The handle and leg of an exercise machine swing about a steel sleeve welded to a post. Stops at the sleeve's inner end could pinch a finger. Two covers close round the sleeve, split in a plane through its axis; this is one of them.

Datum: the axis, with x outward from the sleeve's inner shoulder.

- Sleeve: 60 diameter, x = 0 to 85. Stops extend to x = −10.5.
- A washer and screw head at the outer end reach x = 97.
- Post: 50 wide, x = 25 to 75, corner radius 20, its near face 22 from the axis and parallel to it. It runs square to the split plane.
- A swinging cup, 43 inside radius, opens toward this cover at x = −3. The gap must be closed without touching it. Two slots 56 wide, open at the cup's rim, let the leg and the handle out; at 40 from the axis the leg comes to x = −35 and the handle to x = −34. Both stand on a hub of 60 diameter, whose own stops begin at x = −12.
- Fixing: an M4 thread in the sleeve at x = 16, square to the split plane.
- Hand contact only; 20,000 a year.

Only hands touch this cover, so it is an ABS moulding with a 2.5 mm wall. A half drum of 40 mm radius clears the sleeve by 7.5 mm and leaves the mould square to its split plane without slides.

To close the pinch gap, the drum runs on past the stops to x = −18. That puts 15 mm of it inside the swinging cup, with about 3 mm of air between them, which is too little for a finger. At the cup's two slots the drum alone is not enough: 16 mm stays open between its end and the handle, and 17 mm at the leg. With a plain open end, a slit of 7.5 mm over the hub would lead from there to the stops, only 6 mm further in, where a small finger could be pinched. So a 2.5 mm wall closes the drum's end down to a radius of 33 mm, 3 mm off the hub. A finger in a slot meets the hub and this wall, and can't reach the stops. The other half needs the same wall. A longer drum, to x = −31, would be no cure: it would leave the slit, and openings of about 13 mm to it in the slots' corners, beside the round leg. It would also bring a fixed edge within 3 mm of the passing handle, a new place to pinch. The outer end is closed at x = 106, slightly domed, and clears the screw head by several millimetres.

A notch with rounded corners lets the post through. With its draft it is 52.4 mm wide at the split edge, 1.2 mm clear on each side. One M4 screw holds the half. Its head sits in a sunk well that stands on the sleeve itself, so tightening presses the well's floor on steel and doesn't bend the shell. The split edge is held back 0.1 mm so that the two halves don't fight.

The part in CadQuery (millimetres):

```python
"""Pivot cover A. Half of the drum round the pivot sleeve and the dogs; it lies along x and is notched for the post."""

from math import radians, tan
import cadquery as cq


def tand(angle): return tan(radians(angle))


RAIL_Y = 315
POST_W = 50
POST_DEPTH = 100
POST_R = 20
PIVOT_U = 72
SLEEVE_Y = 265
HUB_D = 60
PIVOT_COVER_R, PIVOT_COVER_L, PIVOT_COVER_LIP, PIVOT_SCREW_Z = 40, 106, 18, 16


def cone(at, r, z0, z1, draft=1):
    """Of radius r at z0, growing toward z1."""
    wide = r + (z1 - z0) * tand(draft)
    return cq.Workplane(obj=cq.Solid.makeCone(r, wide, z1 - z0, cq.Vector(*at, z0), cq.Vector(0, 0, 1)))


def well(body, at, seat, face, hole=4.5):
    """A sunk seat for a screw's head, from the outer face down to what it is screwed to."""
    return (
        body.union(cone(at, 6.5, seat, face - 1))
        .cut(cone(at, 4.5, seat + 2.5, face + 20))
        .cut(cq.Workplane("XY", origin=(*at, seat)).circle(hole / 2).extrude(3))
    )


r, length, lip = PIVOT_COVER_R, PIVOT_COVER_L, PIVOT_COVER_LIP


def drum(wall):
    """The drum about x, smaller by the wall."""
    return (
        cq.Workplane("XY")
        .polyline([(-lip - wall, 0), (-lip - wall, r - wall), (length - 6 - wall, r - wall), (length - wall, 0)])
        .close()
        .revolve(360, (0, 0, 0), (1, 0, 0))
        .edges("%CIRCLE").edges(">X")
        .fillet(10 - wall)
    )


# the upper half, with draft on the inner end
half = (
    cq.Workplane("XZ")
    .polyline([(-lip + 0.1 * tand(1), 0.1), (120, 0.1), (120, 50), (-lip + 50 * tand(1), 50)])
    .close()
    .extrude(50, both=True)
)

post = RAIL_Y - SLEEVE_Y
notch = (
    cq.Workplane(cq.Plane((post, POST_DEPTH / 2 - PIVOT_U + 2 - POST_R, 45), (1, 0, 0), (0, 0, -1)))
    .slot2D(POST_W + 4, 2 * POST_R)
    .extrude(46, taper=1)
)

# the room inside stops short of the inner end, and leaves a wall there with the same draft
room = drum(2.5).intersect(half.translate((2.5, 0, -1)))
# the wall keeps fingers from the stops, and stays 3 clear of the leg's hub, which is as thick as the sleeve
opening = cq.Workplane("YZ", origin=(-lip - 1, 0, 0)).circle(HUB_D / 2 + 3).extrude(10)

part = drum(0).intersect(half).cut(room).cut(opening).cut(notch)
result = well(part, (PIVOT_SCREW_Z, 0), HUB_D / 2, r - 0.5)
```
